Each joint of a robot arm has two magnetic read heads, and each must sit 0.3 mm from the face of its turning ring. This part sets that distance.

- The head is 4 mm thick and 20 × 8 mm in plan, with round ends and two M3 threads 12 mm apart.
- From the head's seat to the ring's face is 5.3 mm by drawing. Tolerances in the joint move this by up to 0.5 mm either way, and it is gauged on every joint.
- M3 × 8 screws come through the seat's 4 mm wall into the head. They must not pass the head's face.
- The ring turns close by, so nothing may stand out beyond the head's outline.
- The spacing must not creep with time or grease.
- Ten are needed for each machine, 120 a year.

The distance differs from joint to joint, so the part is a flat spacer kept in several thicknesses rather than one size. The range follows from the stack: 5.3 − 4 − 0.3 = 1.0 mm, and ±0.5 mm makes it 0.5 to 1.5. The fitter gauges the joint and picks one.

Stainless 304 shim stock comes rolled to thickness, doesn't rust and doesn't creep under the screws as plastic would. A laser cuts the outline from each thickness with no tooling.

In plan it copies the head, 20 × 8 mm with round ends, so it supports the whole head and nothing stands out. Two 3.4 mm holes, 12 mm apart, pass the screws. These reach 2.5 to 3.5 mm into the 4 mm head, depending on the thickness, so they never come out at its face.

The part in build123d (millimetres):

```python
"""Encoder shim."""

from build123d import *

CLEAR = {3: 3.4, 4: 4.5, 5: 5.5, 6: 6.6, 8: 9, 10: 11, 12: 13.5, 14: 15.5, 16: 17.5}
HEAD_W = 8
HEAD_PITCH = 12
HEAD_SHIM = 1  # under each read head; chosen from 0.5 to 1.5 for the read gap, once the ring's level is gauged


def pierce(spots, d):
    """Round holes in the sketch that is being drawn."""
    with Locations(*spots):
        Circle(d / 2, mode=Mode.SUBTRACT)


def head_blank(hole):
    """The plan of a read head, and of its shim."""
    with BuildSketch() as sketch:
        SlotCenterToCenter(HEAD_PITCH, HEAD_W, rotation=90)
        pierce([(0, -HEAD_PITCH / 2), (0, HEAD_PITCH / 2)], hole)
    return sketch.sketch


with BuildPart() as part:
    extrude(head_blank(CLEAR[3]), amount=HEAD_SHIM)

result = part.part
```
